Two of these join a monitor's front cabinet to the chassis and the rear cover, one on each side, so 40,000 are needed a year. Measured from the tube's axis and the front plane, the cabinet offers bosses for 4 mm tapping screws at x = 309, z = 0, ±85 and ±170, ending at 116 mm depth. The chassis is bolted on with M4 screws at x = 248, z = 0 and ±160, and the cover at x = 278, z = ±60 and ±175. Both bear on a plane at 206.2 mm, and their screws come from behind, where no spanner can reach the other side.

Between these planes a shield reaches out to x = 290, and the cabinet wall begins at x = 321. Each side carries half of a 6 kg chassis. Lifting the set by its rear adds 130 N, acting 350 mm behind the front plane.

The fixings lie on two planes 90 mm apart, and those at the rear are further in, so a Z section joins them directly. It is 1.2 mm galvanised steel, pierced, blanked and bent twice with a 1.2 mm inner radius.

The web stands at x = 295, 5 mm clear of the shield. It is 390 mm high, which makes it stiff against vertical load. The lifting force gives 130 × 234 = 30,400 N·mm at the front screws, and the web's section modulus is 1.2 × 390² / 6 = 30,400 mm³, so the stress is about 1 MPa. The flanges bend more easily and are to be tested.

The front flange has five 4.5 mm screw holes. The rear one has seven 5.4 mm holes for pressed-in M4 nuts, so every screw is driven from behind. All holes are symmetrical about mid-height, so the same piece turned over serves the other side, and one tool makes all 40,000.

The model, in FreeCAD:

```python
"""Stay."""

import FreeCAD as App
import Part
from FreeCAD import Vector

SHEET, SHEET_CORNER = 1.2, 3  # thickness and bend radius; corners of the blanks
STAY_Y, STAY_REAR_Y, STAY_H = 116, 205, 390
STAY_XS = (318, 295, 236)  # edge of the foot, web, edge of the rear flange
STAY_SCREWS = [(309, z) for z in (-170, -85, 0, 85, 170)]
SIDE_SCREWS = [(248, z) for z in (-160, 0, 160)]
COVER_SCREWS = [(278, z) for z in (-175, -60, 60, 175)]
SIDE_Y = STAY_REAR_Y + SHEET
CLINCH_D = {3: 4.2, 4: 5.4}


def holes(y0, y1, d, places):
    return [Part.makeCylinder(d / 2, y1 - y0, Vector(x, y0, z), Vector(0, 1, 0)) for x, z in places]


def zed(xs, y0, y1, height):
    """A Z section whose flanges begin at the depths y0 and y1."""
    foot, web, rear = xs
    outline = [
        (foot, y0),
        (web, y0),
        (web, y1),
        (rear, y1),
        (rear, y1 + SHEET),
        (web + SHEET, y1 + SHEET),
        (web + SHEET, y0 + SHEET),
        (foot, y0 + SHEET),
    ]
    points = [Vector(x, y, -height / 2) for x, y in outline]
    strip = Part.Face(Part.makePolygon(points + points[:1])).extrude(Vector(0, 0, height))
    bends = [
        (outline[1], 2 * SHEET),
        (outline[2], SHEET),
        (outline[5], 2 * SHEET),
        (outline[6], SHEET),
    ]
    for (x, y), radius in bends:
        middle = Vector(x, y, 0)
        edges = [e for e in strip.Edges if e.CenterOfMass.distanceToPoint(middle) < 1e-4]
        strip = strip.makeFillet(radius, edges)
    corners = [
        e
        for e in strip.Edges
        if min(abs(e.CenterOfMass.x - foot), abs(e.CenterOfMass.x - rear)) < 1e-4
        and abs(abs(e.CenterOfMass.z) - height / 2) < 1e-4
    ]
    return strip.makeFillet(SHEET_CORNER, corners)


stay = (
    zed(STAY_XS, STAY_Y, STAY_REAR_Y, STAY_H)
    .cut(holes(STAY_Y, STAY_Y + SHEET, 4.5, STAY_SCREWS))
    .cut(holes(STAY_REAR_Y, SIDE_Y, CLINCH_D[4], SIDE_SCREWS + COVER_SCREWS))
)

result = stay
Part.show(result)
```
